At a robot's elbow, a rocker passes the levelling pull from one rod to another. It turns freely on the elbow axis.

Datum: that axis and the plane of the rods; outward is away from the forearm. Rod pins sit 120 mm forward and 158 up, and 248 back and 98 up. Their 56 mm flanges seat 38 mm outward, and their 25 mm bodies need 20 mm of depth. The axle carries two taper roller bearings, 25 x 47 x 15, with outer faces at 3 and 39 mm and 6 mm between them, and a 30 x 47 x 7 seal outside each. Cages need 3 mm free.

The lower arm's face is 15 mm outward, with a 118 mm round hollow about the axis, free down to 7 mm inward. From about 150 mm below the axis that face rises to 55 mm outward; the arm is 132 mm wide there, and leans up to 80° forward and 35° back while the rocker stays level. A hose eye needs two M5 threads, 32 mm apart, about 104 back and 118 up.

Worst pull: 14 kN at the front pin, 9.5 kN at the rear. 300 a year; weight here loads the shoulder motor.

The shape is a triangle between hub and two pins, and at 300 a year a sand casting suits it. I choose A356-T6; iron would weigh over two and a half times as much.

The web is 26 mm thick and starts 20 mm outward, so it passes the lower arm's face near the elbow with 5 mm to spare. Its lower edge is hollowed, and clears the start of that face's rise by 4 mm when the arm leans 80° forward. Two windows leave bars along the lines between hub and pins. The mould parts through the middle of the web, with 3° of draft both ways, and 1.5° on the hub. Round each pin the web's outer side steps down to leave 16 mm, clear of the pin's flange. Round bosses thicken the pins' seats to 20 mm, and only these and the hub get machined faces.

The hub is 68 mm across at the web and 52 long, and sinks into the arm's hollow. Its seats are bored 0.04 mm under the bearings' 47 mm for a press fit, 23 mm deep so that each also takes its seal. Between them a 6 mm shoulder, bored 41 mm, backs both outer rings and leaves each cage its 3 mm.

Each pin gets a 25 mm bore and three M5 threads. The hose eye's two threads are in the top bar, whose outer face lies 46 mm outward.

The worst pulls set the bars' thickness, because the rods pull to one side of the web. Bars 16 mm thick would be too weak: the rods would pull 28 mm inward of their middle. At the rear pin that bends the web with 9.5 x 28 = 266 N m: the two rear bars, together 42 mm wide, would see 149 MPa, and the pull itself adds 28 in the top one. That makes 177 MPa, where A356-T6 yields at about 165. The front pin's moment is larger still, 14 x 28 = 392 N m: the two front bars, together 50 mm wide, would see 184 MPa, and the pull adds 17, which makes 201. So the bars are 26 mm thick, and the added 10 mm lies outward, away from the lower arm. The rods then pull 33 mm inward of the bars' middle, and still the 177 comes down to 84 MPa and the 201 to 93. It costs about half a kilogram.

Where the web steps down to 16 mm at the front pin, it is 75 mm wide. Even without the boss it sees 122 MPa there from the 392 N m, and the pull adds 12, which makes 134.

CAD program (build123d, mm):

```python
"""Rocker."""

import math
from typing import NamedTuple
from build123d import *

REAR_LEVER = (248, 98)  # short side of the lower parallelogram
FRONT_LEVER = (-120, 158)  # short side of the upper parallelogram
ROD_Y = 85  # plane of both levelling rods
LEVER = 20  # thickness of the rocker at its pins
ROD_GAP = 18  # from the rods' plane to the rocker's near face there
OUTER_Y = ROD_Y + ROD_GAP  # near face of the rocker
DRAFT = 1.5
LEAD_IN = 0.5
PITCH = {3: 0.5, 4: 0.7, 5: 0.8, 6: 1, 8: 1.25, 10: 1.5, 12: 1.75, 16: 2}
POINT = 0.3  # a drill's point, in diameters
RING_GROOVE = 2.65
RING_LEAD, RING_LEAD_ANGLE = 1, 30  # the cone that leads an O-ring into its bore
RING_LEAD_DEEP = RING_LEAD / math.tan(math.radians(RING_LEAD_ANGLE))
X = Vector(1, 0, 0)
Y = Vector(0, 1, 0)


class Holes(NamedTuple):
    """Like holes: their mouths, the way in, size and depth. kind: drill, tap, ream, sink (flat bottom), seat (bored H7, with a lead-in), seal (a seat for a pilot with an O-ring)
    or groove (in a face, for an O-ring)."""

    at: list
    way: Vector
    d: float
    depth: float
    kind: str = "drill"
    through: bool = False
    fine: float = 0
    spare: float = 1.5  # the drill goes so far beyond the reamer

    @property
    def pitch(self):
        return self.fine or PITCH[self.d]

    @property
    def drill(self):
        """Size of the drill that goes first."""
        return round(self.d - self.pitch + 0.001, 1) if self.kind == "tap" else round(self.d - 0.2, 1) if self.kind == "ream" else self.d

    @property
    def drilled(self):
        """Depth of that drill's full diameter."""
        return self.depth + (0 if self.through else 3 * self.pitch if self.kind == "tap" else self.spare if self.kind == "ream" else 0)


def around(d, count, start=0.0):
    """Points on a bolt circle."""
    return [(d / 2 * math.cos(a), d / 2 * math.sin(a)) for a in (math.radians(start + 360 * k / count) for k in range(count))]


def grid(width, height):
    """The four corners of a rectangle."""
    return [(a * width / 2, b * height / 2) for a in (-1, 1) for b in (-1, 1)]


def on_y(y, points, centre=(0, 0)):
    return [Vector(centre[0] + u, y, centre[1] + v) for u, v in points]


def facing(at, way):
    """A place whose z axis points along way, and whose x axis stays along x where it can."""
    way = Vector(way).normalized()
    return Plane(at, x_dir=Y if abs(way.X) > 0.9 else (X - way * way.X), z_dir=way).location


def turned(*outlines):
    """A body of revolution about z from outlines of (radius, z)."""
    with BuildPart() as body:
        with BuildSketch(Plane.XZ):
            for outline in outlines:
                with BuildLine():
                    Polyline(*outline, close=True)
                make_face()
        revolve(axis=Axis.Z)
    return body.part


def cut_holes(*rows):
    """Cuts the rows of holes into the part that is being built."""
    for h in rows:
        r, small = h.d / 2, h.drill / 2
        wall = {"seat": [(r + LEAD_IN, 0), (r, LEAD_IN)], "seal": [(r + RING_LEAD, 0), (r, RING_LEAD_DEEP)]}.get(h.kind, [(r, 0)])
        if h.through or h.kind in ("sink", "seat", "seal"):
            floor = [(r, h.depth), (0, h.depth)]
        else:
            floor = [(r, h.depth), (small, h.depth), (small, h.drilled), (0, h.drilled + POINT * h.drill)]
        outline = [(r + u, h.depth / 2 + v) for u, v in (grid(RING_GROOVE, h.depth)[k] for k in (0, 2, 3, 1))] if h.kind == "groove" else [(0, 0), *wall, *floor]
        tool = turned(list(dict.fromkeys(outline)))
        with Locations(*[facing(p, h.way) for p in h.at]):
            add(tool, mode=Mode.SUBTRACT)


def belt(circles):
    """The outline that runs anticlockwise round circles (u, v, radius); a negative radius is a hollow."""
    runs = []
    for (u0, v0, r0), (u1, v1, r1) in zip(circles, circles[1:] + circles[:1]):
        a = math.atan2(v1 - v0, u1 - u0) + math.asin((r0 - r1) / math.hypot(u1 - u0, v1 - v0))
        side = Vector(math.sin(a), -math.cos(a))
        runs.append((Vector(u0, v0) + side * r0, Vector(u1, v1) + side * r1))
    edges = []
    for (a, b), (c, _) in zip(runs, runs[1:] + runs[:1]):
        edges += [Edge.make_line(a, b), Edge.make_tangent_arc(b, b - a, c)]
    return Face(Wire(edges))


def rounded(corners):
    """An anticlockwise polygon of corners (u, v, radius)."""
    circles = []
    for before, (u, v, r), after in zip(corners[-1:] + corners[:-1], corners, corners[1:] + corners[:1]):
        here = Vector(u, v)
        a, b = (Vector(*before[:2]) - here).normalized(), (Vector(*after[:2]) - here).normalized()
        centre = here + (a + b).normalized() * r / math.sin(math.radians(a.get_angle(b)) / 2)
        circles.append((centre.X, centre.Y, math.copysign(r, b.cross(a).Z)))
    return belt(circles)


def disc(d, centre=(0, 0)):
    return Face(Wire([Edge.make_circle(d / 2, Plane(centre))]))


def slab(outline, y0, y1, edge=0.0, draft=DRAFT):
    """An outline in x and z, drawn from y0 to y1 with the mould's draft, its far edge rounded."""
    face = Plane.XZ.offset(-y0) * outline
    if face.normal_at().Y * (y1 - y0) < 0:
        face = -face
    with BuildPart() as body:
        extrude(face, amount=abs(y1 - y0), taper=draft)
        if edge:
            fillet(body.faces().sort_by(Axis.Y)[-1 if y1 > y0 else 0].edges(), edge)
    return body.part


PRESS = 0.02  # a bore's radius is so much smaller than that of what is pressed into it
TAPER_OD = 47
TAPER_WIDE = 15
SEAL_WIDE = 7
TAPER_SEAT = TAPER_WIDE + SEAL_WIDE + 1  # depth of the bore for one bearing and its seal
TAPER_NECK, TAPER_CAGE = 41, 3  # shoulder for the outer ring, and the free room that the cage wants behind it
LEVER_R = 33
PIN_BODY = 25
PIN_FLANGE = 56
PIN_CIRCLE = around(36, 3, 90)


def pin_holes(at, y, way):
    """The bore and three tapped holes for a rod pin whose flange lies at y."""
    return Holes(on_y(y, [at]), way, PIN_BODY, LEVER, "seat", True), Holes(on_y(y, PIN_CIRCLE, at), way, 5, 11, "tap")


ROCKER_BOSS = 2  # the pins' seats stand so far proud of the web round them
ROCKER_THICK = 26  # the rods pull to one side of the bars and bend them: at 16 they would yield
ROCKER_MID = OUTER_Y + ROCKER_BOSS + ROCKER_THICK / 2  # the mould parts here
ROCKER_STEPS, ROCKER_STEP_D = [(-142, 172), (274, 100)], 120  # within these circles the outer side steps down, clear of the pins' flanges
ROCKER_HUB = [80 + side * 2 * (TAPER_SEAT + TAPER_CAGE) for side in (0, 1)]  # y of the hub's faces
ROCKER_HUB_D = 68
ROCKER = [(0, 0, 38), (295, -352, -418), (*REAR_LEVER, LEVER_R), (110, 428, -300), (*FRONT_LEVER, LEVER_R), (-196, -22, -150)]
ROCKER_WINDOWS = [[(-90, 150, 9), (-26, 38, 8), (8, 46, 8), (32, 116, 8)], [(57, 108, 8), (32, 14, 8), (112, 47, 200), (208, 76, 9), (208, 106, 9)]]
ROCKER_NECK = Holes(on_y(ROCKER_HUB[0], [(0, 0)]), Y, TAPER_NECK, ROCKER_HUB[1] - ROCKER_HUB[0], "sink", True)
ROCKER_SEATS = [Holes(on_y(y, [(0, 0)]), way, TAPER_OD - 2 * PRESS, TAPER_SEAT, "seat") for y, way in zip(ROCKER_HUB, (Y, -Y))]
GUIDE_AT, GUIDE_SCREWS, GUIDE_DROP = (104, 154), 32, 36  # the hose slides through an eye on the top bar
ROCKER_GUIDE_SCREWS = Holes(on_y(ROCKER_MID + ROCKER_THICK / 2, [(way * GUIDE_SCREWS / 2, -GUIDE_DROP) for way in (-1, 1)], GUIDE_AT), -Y, 5, 10, "tap")


def rocker_body(stock=0.0):
    with BuildPart() as body:
        for way in (-1, 1):
            face = ROCKER_MID + way * ROCKER_THICK / 2
            add(slab(belt(ROCKER), ROCKER_MID, face, 3, 3))
            add([slab(rounded(window), face, ROCKER_MID, draft=3) for window in ROCKER_WINDOWS], mode=Mode.SUBTRACT)
            if way > 0:
                add([slab(disc(ROCKER_STEP_D, step), face + 1, OUTER_Y + LEVER - ROCKER_BOSS, draft=3) for step in ROCKER_STEPS], mode=Mode.SUBTRACT)
            for at in (FRONT_LEVER, REAR_LEVER):
                add(slab(disc(PIN_FLANGE + 4, at), ROCKER_MID, OUTER_Y + LEVER / 2 + way * (LEVER / 2 + stock), draft=3))
            add(slab(disc(ROCKER_HUB_D), ROCKER_MID, ROCKER_HUB[way > 0] + way * stock))
    return body.part


with BuildPart() as rocker:
    add(rocker_body())
    cut_holes(ROCKER_NECK, *ROCKER_SEATS, ROCKER_GUIDE_SCREWS, *pin_holes(FRONT_LEVER, OUTER_Y + LEVER, -Y), *pin_holes(REAR_LEVER, OUTER_Y + LEVER, -Y))

result = rocker.part
```
